- Shuts a bleed port of a hydraulic brake unit and, half a turn open, lets air and fluid out into a hose.
- Port, measured down from its face: M6 thread 8.5 mm deep, then a 5 mm hole to 10 mm. The edge of a 3 mm drilling, 10.6 mm down, is the seat.
- It holds 180 bar of DOT 4 when tightened to 2.5 N m.
- Outside it takes 5 mm hose and a rubber dust cap, whose lip has a 4.5 mm bore and is 3 mm high.
- Tightest place: a pocket 13 mm deep, whose nearest wall stands 7 mm from the axis. A socket spanner must fit there.
- Road spray and salt, seldom opened.
- 168,000 a year, three in each unit.

Hexagon bar of 7 mm needs no milling for the spanner, and leaves room for a socket in the pocket. The steel is free-cutting 11SMnPb30, zinc plated against salt.

The tip is a 90° cone that meets the 3 mm edge on its middle. Pressure lifts it with only 7.1 mm² × 18 N/mm² = 127 N, while 2.5 N m presses it down with about 2 kN.

Behind the cone the shank is 4.2 mm, thinner than the port's 5 mm hole, so fluid can flow round it once the cone lifts. It enters a 1.5 mm cross hole and leaves through a 2 mm bore, which ends at the cross hole and keeps the tip solid. The weakest section, at the cross hole, carries about 230 MPa when tight.

The barb is 5.8 mm for the hose. A 4.6 mm neck under it, 3 mm high, holds the cap's lip.

The model, in OpenSCAD:

```openscad
// Bleed nipple.

$fn = 96;

NIPPLE_PORT = 10;
NIPPLE_AF = 7;
NIPPLE_HEX = [1.5, 5.5];
NIPPLE_TOP = 13;
POINT = tan(31);
eps = 0.01;

NIPPLE_SEAT = -NIPPLE_PORT - POINT;
NIPPLE_BARB = [[5.8, NIPPLE_HEX[1]], [5.8, NIPPLE_TOP - 2.5], [4.2, NIPPLE_TOP]];  // for 5 mm hose

// (diameter, z) points
head = [
    [6, NIPPLE_HEX[0]], [7, NIPPLE_HEX[0]], [8, NIPPLE_HEX[0] + 0.4],
    [8, NIPPLE_HEX[1] - 0.4], [7, NIPPLE_HEX[1]], each NIPPLE_BARB
];
profile = [
    [1.8, NIPPLE_SEAT - 0.6], [4.2, NIPPLE_SEAT + 0.6], [4.2, -6.5],
    [4.8, -6.5], [6, -5.9], each head
];

// (root diameter, middle, width)
grooves = [[4.6, NIPPLE_HEX[1] + 1.5, 3], [4.6, NIPPLE_HEX[0] - 0.75, 1.5]];

// A drilled hole from the origin up along z, with a conical point.
module drill(d, depth) {
    rotate_extrude()
        polygon([[0, -eps], [d / 2, -eps], [d / 2, depth], [0, depth + d / 2 * POINT]]);
}

// Revolves an outline and sinks (root diameter, middle, width) grooves into it.
module turn(outline, grooves = []) {
    rotate_extrude()
        difference() {
            polygon([
                [0, outline[0][1]],
                for (p = outline) [p[0] / 2, p[1]],
                [0, outline[len(outline) - 1][1]]
            ]);
            for (g = grooves)
                translate([g[0] / 2, g[1] - g[2] / 2])
                    square([30, g[2]]);
        }
}

module hexagon(af, z0, z1) {
    translate([0, 0, z0])
        cylinder(h = z1 - z0, d = af / cos(30), $fn = 6);
}

module bleed_screw() {
    difference() {
        intersection() {
            turn(profile, grooves);
            hexagon(NIPPLE_AF, NIPPLE_SEAT - 1, NIPPLE_TOP + 1);
        }

        // bore
        translate([0, 0, NIPPLE_TOP])
            rotate([180, 0, 0])
                drill(2, NIPPLE_TOP + 8.2);

        // cross hole
        translate([2.1, 0, -8])
            rotate([0, -90, 0])
                drill(1.5, 2.3);
    }
}

bleed_screw();
```
